- Lower half of a slide-in battery's case; it also has to lock the pack in the aircraft and free it by one fingertip, with about 4 N at the catch.
- Datum: x = 0 on the centre line, y forward, z = 0 on the pack's underside. The pack runs from y = -54.6 to 15.5, between tunnel walls at x = ±16.1 at the front; the tunnel's mouth at the tail is at x = ±16.3.
- Aircraft: rails at z = -0.1. The tail wall's inner face is near y = -53.1 beside a finger recess 16 mm wide, open below from y = -36.5 to the tail. The recess has side walls 1.2 mm thick; their tops and the tail wall's are at z = -0.1 too.
- Cell: 28 x 50 x 9.5 mm, from y = -52.3 to -2.3, underside at z = 3.7; a crash drives it forward with 25 N. A thermistor under it has leads running forward.
- Board: 29.4 x 15.2 mm, y = -1 to 14.2, underside at z = 3.4, warm while charging.
- Lid joins at z = 6.7. Its own half of a partition meets the cell's front end from z = 9.3 up; the cell's tabs run forward below it, at z = 8.5. Front connector 10 x 5 mm centred there; charging socket at the right, y = 6.6.
- 200,000 a year.

Case and latch become one ABS moulding, since the latch bends little and ABS welds well to a lid. A slide from the tail forms the room above the latch, so the cell's floor stays closed.

The latch is a tongue 23 mm wide and 1.3 mm thick at its root, y = -34. Two barbs 1 mm high catch the tail wall beside the recess. Lifting them 0.9 mm takes about 3 × 2,200 × 4.2 × 0.9 / 18.7³ = 3.8 N at the barbs, with 0.5% strain. The cell's floor, 1.3 mm above it at the root and 1.7 mm at the barbs, stops the tongue before it is overbent. Ribs give the fingertip grip, and a lip 4.5 mm deep draws the pack out.

Each barb is only 1.5 mm wide, from x = 9.75 to 11.25, to stay clear of the recess's side walls, which end at x = ±9.2. The pack's tail can shift 0.3 mm sideways, which leaves 9.75 - 9.2 - 0.3 = 0.25 mm at the worst. A barb 2 mm wide would start 0.05 mm from the wall, and could come down on top of it and stay up, with the pack unlocked.

A partition 1 mm thick stands across the cell's front end, with a notch for the thermistor's leads. If it takes half of the 25 N, 4.7 mm above the floor, it sees 59 N mm on 28 x 1 mm: 13 MPa.

Four rests carry the board, and three slots below it let air in.

The part in build123d (millimetres):

```python
"""Battery tray. Here z = 0 is the floor under the aircraft, 15.6 below the pack's underside."""

import math
from functools import cache
from build123d import *

WALL = 1.2
RIB = 0.9
DRAFT = math.tan(math.radians(0.6))
ROOT_R = WALL / 3
PLAY = 0.1
SEAM_Z = 22.3
TAIL_Y, TAIL_R = -54.8, 100
THIN_BOARD = 0.8
PACK_HALF = 16
PACK_FRONT = 15.5
PACK_Z = 15.6
PACK_WALL = 1.0
PACK = [(0, -55.2, TAIL_R), (PACK_HALF, -53.4, 1.5), (PACK_HALF, PACK_FRONT, 1.5)]
PACK_ROOM = [(x, y, max(r, 2)) for x, y, r in PACK]
CELL_SIZE, CELL_Y, CELL_Z = (28, 50, 9.5), -27.3, 19.3
THERMISTOR_AT = (-5.2, -6)
TAB_Z, TAB_GAP = CELL_Z + CELL_SIZE[2] / 2, 1.6  # the pouch's seal and tabs pass between the two halves of the partition
PACK_VENTS_Y, PACK_VENT_SIZE = (2.5, 5, 7.5), (16, 1.2)
CONNECTOR_W = 10
CONNECTOR_H = 5
PACK_BOARD_Z = SEAM_Z - CONNECTOR_H / 2 - THIN_BOARD
USB_Y = 6.6
USB_OPENING = (9.4, 3.6)
LATCH_ROOT_Y, LATCH_W, LATCH_T, LATCH_SLIT, LATCH_GAP = -34, 23, 1.3, 1, 1.3  # about 4 N free it, and 6 N bring it to its stop
LATCH_CATCH_Y = -52.7
LATCH_BARB = 1
LATCH_BARB_W = 1.5  # clear of the finger recess's side walls, even when the pack's tail shifts sideways
LIP_Y, LIP_T, LIP_H, GRIP_RIBS_Y = -53.5, 1.3, 4.5, (-48.5, -46, -43.5)
THUMB_PAD_W = 14.6
CELL_RIB_X = 11.4
SIDES = (1, -1)


def both(half):
    """A whole plan from its right half."""
    return [*half, *((-x, y, r) for x, y, r in reversed(half) if x)]


def pairs(*points):
    """Each point and its mirror image on the left."""
    return [(side * x, y) for x, y in points for side in SIDES]


def oblong(x, y, width, length, r=0):
    return [(x + i * width / 2, y + j * length / 2, r) for i, j in ((1, -1), (1, 1), (-1, 1), (-1, -1))]


def outline(corners, inset=0.0, z=0.0):
    """The face inside corners (x, y, radius) at height z, drawn in by inset all round."""
    points = [Vector(x, y, z) for x, y, _ in corners]
    sense = math.copysign(1, sum(a.cross(b).Z for a, b in zip(points, points[1:] + points[:1])))
    bends = []
    for k, (point, (_, _, radius)) in enumerate(zip(points, corners)):
        come, go = (point - points[k - 1]).normalized(), (points[(k + 1) % len(points)] - point).normalized()
        turn = math.atan2(come.cross(go).Z, come.dot(go))
        left = Vector(0, 0, 1).cross(come + go).normalized()
        corner = point + left * (sense * inset / math.cos(turn / 2))
        radius = radius and max(radius - inset * sense * math.copysign(1, turn), 0.2)
        reach, rise = radius * abs(math.tan(turn / 2)), radius * (1 / math.cos(turn / 2) - 1)
        bends.append((corner - come * reach, corner + left * math.copysign(rise, turn), corner + go * reach))
    edges = []
    for (start, middle, end), following in zip(bends, bends[1:] + bends[:1]):
        if (end - start).length > 1e-6:
            edges.append(Edge.make_three_point_arc(start, middle, end))
        if (following[0] - end).length > 1e-6:
            edges.append(Edge.make_line(end, following[0]))
    return Face(Wire(edges))


def Drafted(corners, *levels, mode=Mode.ADD):
    """A plan carried through levels (z, inset); a level may bring a plan of its own as its third item."""
    wires = [outline(own[0] if own else corners, inset, z).outer_wire() for z, inset, *own in sorted(levels, key=lambda level: level[0])]
    return BasePartObject(Solid.make_loft(wires, ruled=True), mode=mode)


def Rib(corners, root, tip, mode=Mode.ADD):
    """A rib, or the steel of a pocket: the plan holds at its tip, and it widens toward its root."""
    return Drafted(corners, (root, -DRAFT * abs(tip - root)), (tip, 0), mode=mode)


def creases(part, sense, bend):
    """The edges at which the faces of a part turn by more than bend: outward (1) or inward (-1)."""
    first, found = {}, ShapeList()
    for face in part.faces():
        for edge in face.edges():
            if (other := first.setdefault(edge, face)) is not face:
                a, b = face.normal_at(edge @ 0.5), other.normal_at(edge @ 0.5)
                if a.get_angle(b) > bend and sense * a.cross(b).dot(edge % 0.5) > 0:
                    found.append(edge)
    return found


def room_corners(room, mouth, bend=25):
    """The edges of a room that become inside corners of the piece: all but those of its open end, at height mouth."""
    return creases(room, 1, bend).filter_by(lambda edge: abs(edge.center().Z - mouth) > PLAY)


def lean(height):
    return DRAFT * height


def case_openings():
    """For the connector at the front and the charging socket at the side; both lie across the weld line."""
    with BuildPart(mode=Mode.PRIVATE) as openings:
        with Locations((0, PACK_FRONT, SEAM_Z)):
            Box(CONNECTOR_W + PLAY, 2.4, CONNECTOR_H + PLAY)
        with Locations((PACK_HALF, USB_Y, PACK_BOARD_Z + THIN_BOARD + USB_OPENING[1] / 2 - 0.2)):
            Box(2.4, *USB_OPENING)
    return openings.part


def case_room(z):
    """The room in the half of the case whose outer face lies at z."""
    way, draft = math.copysign(1, z - SEAM_Z), lean(abs(z - SEAM_Z))
    return Drafted(both(PACK_ROOM), (SEAM_Z - way, PACK_WALL - lean(1)), (z - way * PACK_WALL, PACK_WALL + draft), mode=Mode.PRIVATE)


def case_half(z, room):
    """An open tray round that room, from the weld line to its outer face at z."""
    way, draft = math.copysign(1, z - SEAM_Z), lean(abs(z - SEAM_Z))
    with BuildPart(mode=Mode.PRIVATE) as tray:
        Drafted(both(PACK), (SEAM_Z, 0), (z - way * 0.6, draft), (z, draft + 0.6))
        add(room, mode=Mode.SUBTRACT)
        add(case_openings(), mode=Mode.SUBTRACT)
        with BuildSketch(Plane.XY.offset(z)), Locations(*((0, y) for y in PACK_VENTS_Y)):  # vents under the board
            SlotOverall(*PACK_VENT_SIZE)
        extrude(amount=-way * PACK_WALL, mode=Mode.SUBTRACT)
    return tray.part


CELL_END = CELL_Y + CELL_SIZE[1] / 2
PARTITION_Y = CELL_END + PLAY + PACK_WALL / 2
BOARD_RESTS = pairs((13.4, 0.6), (13.4, 12.8))


def tailward(width, z0, z1, grow):
    """A bar from the latch's root out past the tail, drafted for the slide that forms it; grow is 1 if it widens on the way, and -1 if it narrows."""
    length = 50
    wires = []
    for y, more in ((LATCH_ROOT_Y, 0), (LATCH_ROOT_Y - length, grow * lean(length))):
        x, high = width / 2 + more, z1 + more
        wires.append(Wire.make_polygon([(-x, y, z0), (x, y, z0), (x, y, high), (-x, y, high)]))
    return Solid.make_loft(wires, ruled=True)


def latch_pocket(z):
    """The room round the latch's tongue, from z up to the cell's floor, which is also the tongue's stop."""
    return tailward(LATCH_W + 2 * LATCH_SLIT, z, PACK_Z + LATCH_T + LATCH_GAP, 1)


@cache
def make_battery_tray():
    floor = PACK_Z + PACK_WALL
    with BuildPart() as room:
        add(case_room(PACK_Z))
        # Raised floor over the latch, so that the cell's room is shut, and the ribs that carry the cell
        Rib(oblong(0, LATCH_ROOT_Y + PACK_WALL - 15, LATCH_W + 2 * (LATCH_SLIT + PACK_WALL) + 0.2, 30), floor - 0.5, CELL_Z, mode=Mode.SUBTRACT)
        for side in SIDES:
            Rib(oblong(side * CELL_RIB_X, (LATCH_ROOT_Y + PARTITION_Y) / 2, RIB, PARTITION_Y - LATCH_ROOT_Y), floor - 0.5, CELL_Z, mode=Mode.SUBTRACT)
        # Lower half of the partition, which takes the cell's end in a crash together with the lid's half, with a notch for the thermistor's leads
        Rib(oblong(0, PARTITION_Y, 2 * PACK_HALF, PACK_WALL - 0.1), floor - 0.5, SEAM_Z + 1, mode=Mode.SUBTRACT)
        fillet(room_corners(room.part, SEAM_Z + 1), ROOT_R)
    with BuildPart() as tray:
        add(case_half(PACK_Z, room.part))
        Rib(oblong(0, PARTITION_Y, CELL_SIZE[0], PACK_WALL - 0.12), SEAM_Z, TAB_Z - TAB_GAP / 2)
        Rib(oblong(THERMISTOR_AT[0], PARTITION_Y, 2.4, 2), TAB_Z, floor + 0.8, mode=Mode.SUBTRACT)
        with Locations(*BOARD_RESTS):
            Rib(oblong(0, 0, 3.6, RIB), floor - 0.5, PACK_BOARD_Z)
        # Latch tongue: a fingertip lifts it by its ribs, and draws the pack out by its lip
        with BuildPart(mode=Mode.SUBTRACT) as pocket:
            add(latch_pocket(PACK_Z - 1))
            add(tailward(LATCH_W, PACK_Z - 1, PACK_Z + LATCH_T, -1), mode=Mode.SUBTRACT)
            fillet(room_corners(pocket.part, PACK_Z - 1).filter_by(lambda edge: edge.bounding_box().max.Y > TAIL_Y), ROOT_R)
        with BuildPart():
            add(tailward(LATCH_W, PACK_Z, PACK_Z + LATCH_T, -1))
            Drafted(both(PACK), (PACK_Z, PLAY), (SEAM_Z, 0), mode=Mode.INTERSECT)
        with Locations((0, LIP_Y)):
            Rib(oblong(0, 0, THUMB_PAD_W, LIP_T, 0.5), PACK_Z + 0.5, PACK_Z - LIP_H)
        with Locations(*((0, y) for y in GRIP_RIBS_Y)):
            Rib(oblong(0, 0, THUMB_PAD_W - 2, 1, 0.4), PACK_Z + 0.5, PACK_Z - 1)
        with BuildSketch(*(Plane.YZ.offset(side * (LATCH_W / 2 - 0.25 - LATCH_BARB_W / 2)) for side in SIDES)):
            Polygon((LATCH_CATCH_Y, PACK_Z), (LATCH_CATCH_Y, PACK_Z - LATCH_BARB), (LATCH_CATCH_Y + 0.6, PACK_Z - LATCH_BARB), (LATCH_CATCH_Y + 3, PACK_Z), align=None)
        extrude(amount=LATCH_BARB_W / 2, both=True)
    return tray.part


result = make_battery_tray()
```
